In the side wall of a polypropylene dirt basket are two windows, each 37 wide and 61 high, with their centres 42 mm apart, and they need a filter that holds back grains of 0.2 mm while pool water flows outward. From the midpoint between the windows, on the wall's inner face, the flat part of the wall reaches about 45 mm to each side, a ledge lies 35 below and a latch comes down to 36 above; a clogged filter sees up to 0.03 bar. The yearly need is 40,000.

Woven polypropylene with 150 micron openings stops the 0.2 mm grains. It is the basket's own plastic, so it can be heat-welded to the wall without glue.

One piece covers both windows. Together they span 79 × 61, and a cloth of 88 × 70 leaves 4.5 mm all round for the weld, besides the 5 mm bar in the middle. It stands on the ledge while it is welded and stays clear of the latch.

The cloth goes on the inside, where the flow presses it against wall and bar instead of peeling it off. Clogged, each window carries 0.003 N/mm² × 37 × 61 = 6.8 N.

At 0.5 mm thick it cuts cleanly from the roll in one stroke of a steel-rule die. The corners have 3 mm radii, so no sharp tip can lift.

CAD program (build123d, mm):

```python
"""Narrow mesh."""

from build123d import *

X, Y, Z = Vector(1, 0, 0), Vector(0, 1, 0), Vector(0, 0, 1)
DRAFT = 0.7


def rect(u, v, width, height):
    return [(u + a * width / 2, v + b * height / 2) for a, b in ((-1, -1), (1, -1), (1, 1), (-1, 1))]


MESH_SIZES = ((132, 96), (88, 70))
MESH_THICK = 0.5


def spot(axis, level, u, v):
    """The point at `level` along X, Y or Z, and at u, v along the two other axes."""
    return Vector(level, u, v) if axis == X else Vector(u, level, v) if axis == Y else Vector(u, v, level)


def sketch(points, radius=0):
    """A polygon with rounded corners."""
    twice_area = sum(a[0] * b[1] - b[0] * a[1] for a, b in zip(points, [*points[1:], points[0]]))
    with BuildSketch() as outline:
        Polygon(*(points if twice_area > 0 else points[::-1]), align=None)
        if radius:
            fillet(outline.vertices(), radius)
    return outline.sketch.face()


def prism(points, axis, start, end, radius=0, draft=DRAFT):
    """An outline drawn along an axis from start to end; it narrows by the draft on its way."""
    plane = Plane(axis * start, z_dir=axis if end > start else -axis)
    face = sketch([tuple(plane.to_local_coords(spot(axis, start, *p)))[:2] for p in points], radius)
    way = Z * abs(end - start)
    return (Solid.extrude_taper(face, way, draft) if draft else Solid.extrude(face, way)).moved(plane.location)


def slab(points, axis, start, end, radius=0, draft=DRAFT, mode=Mode.ADD):
    add(prism(points, axis, start, end, radius, draft), mode=mode)


size = MESH_SIZES[1]

with BuildPart() as cloth:
    slab(rect(0, 0, *size), Z, 0, MESH_THICK, 3, 0)

result = cloth.part
```
